This housing piece encloses two meshing gears and their bearing blocks, all 23 mm across on axes at y = ±9.75 mm (origin mid-chamber, x toward the outlet) and 36.4 mm long together, with 0.05 to 0.15 mm of end play wanted; outlet oil must pass the blocks' 15.8 mm waists, and plastic strips on their backs seal against the chamber wall right up to its ends. Flat covers close both ends, with M8 bolts at x, y = ±20 mm, 4 x 10 mm pins at y = ±30.5 mm and a rubber loop, 1.6 mm wide and 2 mm high, whose outer edge runs 16.05 mm from the gear axes. Each x side, at most 36 mm out, takes a 12 mm port with four diagonal M6 screws on a 30 mm circle; screw heads at (±26.2, ±35.95) need 6.4 mm of radius, oil peaks at 230 bar, and 20,000 are made a year.

Everything but the ports runs along the gear axes, so the body is a sawn 6061-T6 extrusion, machined on its ends and port faces and in its two bores, as extruded holes vary by tenths of a millimetre. It is 36.5 mm long for 0.1 mm of end play.

The two bores are 23.06 mm, 0.03 mm clear of gears and blocks all round. A 19 mm wide cut between them leaves 1.6 mm beside each block's waist for the oil. The chamber's edges stay sharp, so that the strips meet a whole wall.

Grooves 1.6 mm deep squeeze the 2 mm rubber by 20%; their 2.5 mm width gives it room to bulge. At 65 mm wide, the body takes 12 mm of M6 thread with 5 mm of metal between drill point and chamber.

The 18 degree slopes pass 7.6 mm from the outside screws' axes. The ridge, 70 mm over both sides, covers the pins. If 230 bar filled the chamber, the walls above and below it would carry about 40 MPa in mean tension.

CAD program (CadQuery, mm):

```python
"""Body. The origin is the middle of the chamber."""

from math import radians, tan
import cadquery as cq

STOCK = 0.5
MOUNT_Y = 71.9
SHAFT_Y = MOUNT_Y / 2 - 26.2
BODY_W, BODY_H, BODY_L, BODY_R, RIDGE_W, ROOF_ANGLE = 65, 70, 36.5, 7, 9, 18
BOLT_PITCH = 40
BOLT_HOLE_D = 8.5
PORT_D, PORT_CIRCLE, PORT_SCREW_D = 12, 30, 6  # group 1 flange port, four M6
PORT_THREAD_L, PORT_HOLE_L = 12, 15
CHAMBER_D, CHAMBER_WAIST = 23.06, 19  # its edges stay sharp, so that the backup strips' ends meet the wall right up to the covers
GROOVE_R, GROOVE_W, GROOVE_DEPTH = 14.8, 2.5, 1.6  # body seal groove
DOWEL_Y = 30.5
DOWEL_D = 4
DOWEL_HOLE_L = 6
DOWEL_TIGHT = DOWEL_D - 0.02
SHAFTS = [(0, SHAFT_Y), (0, -SHAFT_Y)]
DOWELS = [(0, DOWEL_Y), (0, -DOWEL_Y)]
BOLTS = [(x * BOLT_PITCH / 2, y * BOLT_PITCH / 2) for x, y in ((1, 1), (-1, 1), (-1, -1), (1, -1))]


def four_ways(quarter):
    """A closed outline from its first quarter, symmetric about both axes."""
    half = quarter + [(-x, y) for x, y in reversed(quarter) if x]
    return half + [(x, -y) for x, y in reversed(half) if y]


def turned(profile):
    """A solid of revolution about Z from (radius, z) corners."""
    return cq.Workplane("XZ").polyline(profile).close().revolve(360, (0, 0, 0), (0, 1, 0))


def blind_hole(d, depth, mouth=0.3):
    """A drilled hole going down from z = 0, with its chamfer and its 140 degree point."""
    r = d / 2
    return turned([(0, 0), (r + mouth, 0), (r, -mouth), (r, -depth), (0, -depth - r * tan(radians(20)))])


def roof_outline(width, height, corner_r):
    """The body's outline: flat sides, and two slopes up to a narrow ridge, the same above and below."""
    eaves = height / 2 - (width - RIDGE_W) / 2 * tan(radians(ROOF_ANGLE))
    corners = four_ways([(width / 2, eaves), (RIDGE_W / 2, height / 2)])
    return cq.Sketch().polygon(corners + corners[:1]).vertices().fillet(corner_r).reset()


def body_seal_groove(plane, width):
    """The cutter for the seal groove, its width measured inward from the outer wall, where the pressure pushes the seal."""
    across = 2 * GROOVE_R + GROOVE_W
    inner = across - 2 * width
    return (
        cq.Workplane(plane)
        .slot2D(2 * SHAFT_Y + across, across, 90)
        .slot2D(2 * SHAFT_Y + inner, inner, 90)
        .extrude(-GROOVE_DEPTH)
    )


def placed(tool, points):
    """Copies of a tool at the points of a workplane."""
    return points.eachpoint(lambda loc: tool.val().moved(loc), True)


dowel_hole, screw_hole = blind_hole(DOWEL_TIGHT, DOWEL_HOLE_L), blind_hole(PORT_SCREW_D, PORT_THREAD_L, 0.1)
tap_drill = blind_hole(PORT_SCREW_D - 1, PORT_HOLE_L)
ends = [cq.Plane((0, 0, s * BODY_L / 2), (1, 0, 0), (0, 0, s)) for s in (1, -1)]
sides = [cq.Plane((s * BODY_W / 2, 0, 0), (0, 1, 0), (s, 0, 0)) for s in (1, -1)]

body = (
    cq.Workplane("XY")
    .placeSketch(roof_outline(BODY_W + 2 * STOCK, BODY_H, BODY_R))
    .extrude(BODY_L / 2, both=True)
    .intersect(cq.Workplane("XY").box(BODY_W, 2 * BODY_H, BODY_L))
)

# Two overlapping bores, their cusps cut back to let oil along the blocks.
body = (
    body.cut(cq.Workplane("XY").box(CHAMBER_WAIST, 2 * SHAFT_Y, BODY_L))
    .copyWorkplane(cq.Workplane(ends[0]))
    .pushPoints(SHAFTS)
    .hole(CHAMBER_D)
    .pushPoints(BOLTS)
    .hole(BOLT_HOLE_D)
)

for end in ends:
    body = body.cut(body_seal_groove(end, GROOVE_W))
    body = body.cut(placed(dowel_hole, cq.Workplane(end).pushPoints(DOWELS)))

for side in sides:
    body = body.copyWorkplane(cq.Workplane(side)).cskHole(PORT_D, PORT_D + 0.6, 90, BODY_W / 2)
    for tool in (screw_hole, tap_drill):
        body = body.cut(placed(tool, cq.Workplane(side).polarArray(PORT_CIRCLE / 2, 45, 360, 4)))

result = body
```
